Resistance wire, 2.3 mm thick, is wound round a flat steel frame, and something must hold each turn off the frame's edges. We need 40,000 of these supports a year, five in a row on each edge.

Take the centre of the wire's bend as datum. The wire's own centre line bends round it at a radius of 10.5, and the runs leave 6° outward. The centres of the front and rear bends lie 86 apart. The turns are 3.5 apart, and the rear edge lies half a pitch on from the front. The frame is 2 mm sheet; its edge lies 13 behind the datum, and a row has at least 336 between its stops. At the row's end a flat steel band slides over the support in place of wire and must be able to catch behind it.

The wire reaches 760 °C and 840 V against the earthed frame; allow 14 mm over surfaces.

Steatite insulates at this heat, and 40,000 a year pays for a pressing die. The part is dry pressed from crown to skirt and fired, so grooves and slot must all leave the die in that direction.

The round head has 19 pitches of groove, 66.5 long. Each groove is 2.5 wide, and the wire lies flush in it. The grooves slant 3.3° to follow the turns and start a quarter pitch from the end. Turned over for the rear edge, the same part therefore lies half a pitch on.

Firing scatters by about 1%. Neighbours butt on slanted ends, so the groove at a joint keeps its width. Five make 332.5, and the scatter goes into the 3.5 left at the ends.

A stem 9 wide, narrower than the head, carries a 2.3 slot for the sheet. The path from wire to frame is at least 15 mm, and the head's rear edge gives the band its catch.

The model, in FreeCAD:

```python
"""Saddle. Steatite rider whose slanting grooves space the turns; turned over, they lie half a pitch on"""

from math import asin, cos, degrees, radians, sin, tan

import FreeCAD as App
import Part
from FreeCAD import Vector

WIRE = 2.3
PITCH = 3.5
WRAP_R = 10.5
SPAN = 86
BELLY = 6
GROOVES = 19
GROOVE_W = 2.5
HEAD_D = 2
STEM_W, STEM_D, SADDLE_SLOT, SLOT_FLOOR = 9, 22, 2.3, 13  # 15 of creepage to the carrier, at the joints too
SADDLE_L = GROOVES * PITCH
WRAP_X, WRAP_Y = WRAP_R * cos(radians(BELLY)), SPAN / 2 + WRAP_R * sin(radians(BELLY))  # where a run begins
LEAD_ANGLE = degrees(asin(PITCH / 4 / (WRAP_X + WRAP_Y * tan(radians(BELLY)))))  # slant of the grooves
CROWN_R = WRAP_R + WIRE / 2  # the wire lies flush in its groove

slant = App.Rotation(Vector(0, 1, 0), -LEAD_ANGLE) * App.Rotation(Vector(0, 0, 1), 90)

# groove: a ring with a round floor
floor_x = CROWN_R - WIRE + GROOVE_W / 2
outer_x = CROWN_R + WIRE
floor = Part.Arc(
    Vector(floor_x, 0, -GROOVE_W / 2),
    Vector(CROWN_R - WIRE, 0, 0),
    Vector(floor_x, 0, GROOVE_W / 2),
).toShape()
sides = Part.makePolygon([
    Vector(floor_x, 0, GROOVE_W / 2),
    Vector(outer_x, 0, GROOVE_W / 2),
    Vector(outer_x, 0, -GROOVE_W / 2),
    Vector(floor_x, 0, -GROOVE_W / 2),
])
groove = Part.Face(Part.Wire([floor] + sides.Edges)).revolve(Vector(0, 0, 0), Vector(0, 0, 1), 360)

# head
length = SADDLE_L + 2 * PITCH
crown = Part.Arc(
    Vector(-CROWN_R, 0, -PITCH), Vector(0, -CROWN_R, -PITCH), Vector(CROWN_R, 0, -PITCH)
).toShape()
back = Part.makePolygon([
    Vector(CROWN_R, 0, -PITCH),
    Vector(CROWN_R, HEAD_D, -PITCH),
    Vector(-CROWN_R, HEAD_D, -PITCH),
    Vector(-CROWN_R, 0, -PITCH),
])
head = Part.Face(Part.Wire([crown] + back.Edges)).extrude(Vector(0, 0, length))
for i in range(GROOVES + 1):
    place = App.Placement(Vector(0, 0, (i + 1 / 4) * PITCH), slant)
    head = head.cut(groove.transformed(place.toMatrix()))

# stem, slotted for the carrier's edge
stem = Part.makeBox(STEM_W, STEM_D, length, Vector(-STEM_W / 2, 0, -PITCH))
stem = stem.cut(Part.makeBox(SADDLE_SLOT, STEM_D, length, Vector(-SADDLE_SLOT / 2, SLOT_FLOOR, -PITCH)))
saddle = head.fuse(stem).removeSplitter()

# Neighbours butt, so the groove at a joint keeps its width and the scatter of firing goes to the row's ends.
reach = 2 * CROWN_R
rise = reach * tan(radians(LEAD_ANGLE))
between_joints = Part.Face(Part.makePolygon([
    Vector(-reach, -2 * STEM_D, -rise),
    Vector(reach, -2 * STEM_D, rise),
    Vector(reach, -2 * STEM_D, SADDLE_L + rise),
    Vector(-reach, -2 * STEM_D, SADDLE_L - rise),
    Vector(-reach, -2 * STEM_D, -rise),
])).extrude(Vector(0, 4 * STEM_D, 0))
saddle = saddle.common(between_joints)

result = saddle
Part.show(result)
```
